Tools for a 6 kg robot arm bolt to this part, the last one in the chain, and its outer face must follow ISO 9409-1-31.5-4-M5. Its inner face, z = 0, seats on a reducer's output with a Ø16 pilot 2.5 mm high, three M4 threads on Ø30 at 90°, 180° and 270°, and a slot for a 5 mm pin at x = 15.75; the tool face lies at z = 15. A lip seal for a 40 mm shaft runs on its outside between z = 3 and z = 8. The last joint can put 18 N m of twist through it, and the one before 40 N m of bending. Tools are changed often, in rooms with dust and splashes. Build 500 a year.

A seal runs on the rim and tools come and go on the face, so I want bare metal that neither rusts nor needs a coating. Stainless 303 does that and turns well, but it is too soft for the seal: it has less than 25 HRC and can't be hardened by heat, while a lip seal asks for at least 45 HRC, so in dust the lip would wear a groove in the rim. Before the part is made, the steel must change to stainless 420, hardened to 50 HRC after drilling and tapping. The close fits get their last cut after that, and the rim is ground to Ra 0.2 to 0.8 with no feed along it. Ground and passivated, 420 stands splashes of water without a coating, though less well than 303.

The standard gives the Ø40 h8 rim, the Ø20 H7 recess, four M5 threads on 31.5 mm and the 5 mm pin hole. Rim, face and recess are turned in one chucking, and finished in one again after hardening, so that they run true. The seal runs straight on the rim.

The M4 screws lie almost on the same circle as the tool's threads, so I put those threads at 45° to the screws. The 7.5 mm counterbores go 9 mm deep, so the heads are below the tool face and 6 mm of steel stays under them. At 18 N m each screw carries 400 N across; bending adds up to about 1.2 kN of pull.

The pin hole goes right through, so one hole lines up a pin to the reducer and another to the tool.

CAD program (CadQuery, mm):

```python
"""Tool flange. ISO 9409-1-31.5-4-M5."""

import math
import cadquery as cq

FLANGE_X = 90  # wrist centre to the tool flange
LEAD = 0.5  # lead-in chamfers
PITCH = {3: 0.5, 4: 0.7, 5: 0.8, 6: 1, 8: 1.25, 10: 1.5, 12: 1.75}
CLEAR = {3: 3.4, 4: 4.5, 5: 5.5, 6: 6.6, 8: 9, 10: 11}
GEAR_PILOT = 2.5  # height of each output's pilot
GEAR6_FLANGE_T, GEAR6_LENGTH = 8, 17
GEAR6_OUTPUT = (41, 30, 4, 4, 7, 16)  # diameter, bolt circle, screws, thread, thread depth, pilot
NECK_TO = 52
FLANGE_D, FLANGE_RECESS, FLANGE_CIRCLE, FLANGE_PIN = 40, 20, 31.5, 5  # ISO 9409-1-31.5-4-M5


def around(d, n, start=0.0):
    return [(d / 2 * math.cos(a := math.radians(start + 360 * k / n)), d / 2 * math.sin(a)) for k in range(n)]


J6_OUT = NECK_TO - 2 + GEAR6_FLANGE_T + GEAR6_LENGTH
FLANGE_T, FLANGE_SCREWS = FLANGE_X - J6_OUT, around(*GEAR6_OUTPUT[1:3])[1:]
TOOL_SCREWS, PIN_AT = around(FLANGE_CIRCLE, 4, 45), [(FLANGE_CIRCLE / 2, 0)]

# Disc with the tool's recess on top and the gear's pilot bore below
body = (
    cq.Workplane("XY")
    .circle(FLANGE_D / 2)
    .extrude(FLANGE_T)
    .faces(">Z").workplane().hole(FLANGE_RECESS, 4)
    .faces("<Z").workplane().hole(GEAR6_OUTPUT[5], GEAR_PILOT + 0.5)
    .faces("<Z").edges().chamfer(LEAD)
    .faces(">Z").edges(cq.selectors.RadiusNthSelector(0)).chamfer(0.3)
    .faces(">Z").edges(cq.selectors.RadiusNthSelector(-1)).chamfer(LEAD)
)

# Tapped hole with its core drill's point; z = 0 is the flange's face
thread, depth = 5, 9
core = thread - PITCH[thread]
drilled = depth + 1.5 * PITCH[thread] + 0.1
tap = (
    cq.Workplane("XZ")
    .polyline([
        (0, 0.5),
        (thread / 2, 0.5),
        (thread / 2, -depth),
        (core / 2, -depth),
        (core / 2, -drilled),
        (0, -drilled - core / 2 * math.tan(math.radians(20))),
    ])
    .close()
    .revolve(360, (0, 0, 0), (0, 1, 0))
    .val()
)
tool_threads = (
    cq.Workplane("XY", origin=(0, 0, FLANGE_T))
    .pushPoints(TOOL_SCREWS)
    .eachpoint(lambda loc: tap.moved(loc), useLocalCoordinates=True)
)

result = (
    body
    .copyWorkplane(cq.Workplane("XY", origin=(0, 0, FLANGE_T)))
    .pushPoints(FLANGE_SCREWS)
    .cboreHole(CLEAR[4], 7.5, FLANGE_T - 6)
    .copyWorkplane(cq.Workplane("XY", origin=(0, 0, FLANGE_T)))
    .pushPoints(PIN_AT)
    .hole(FLANGE_PIN)
)
for hole in tool_threads.vals():
    result = result.cut(cq.Workplane(obj=hole))
```
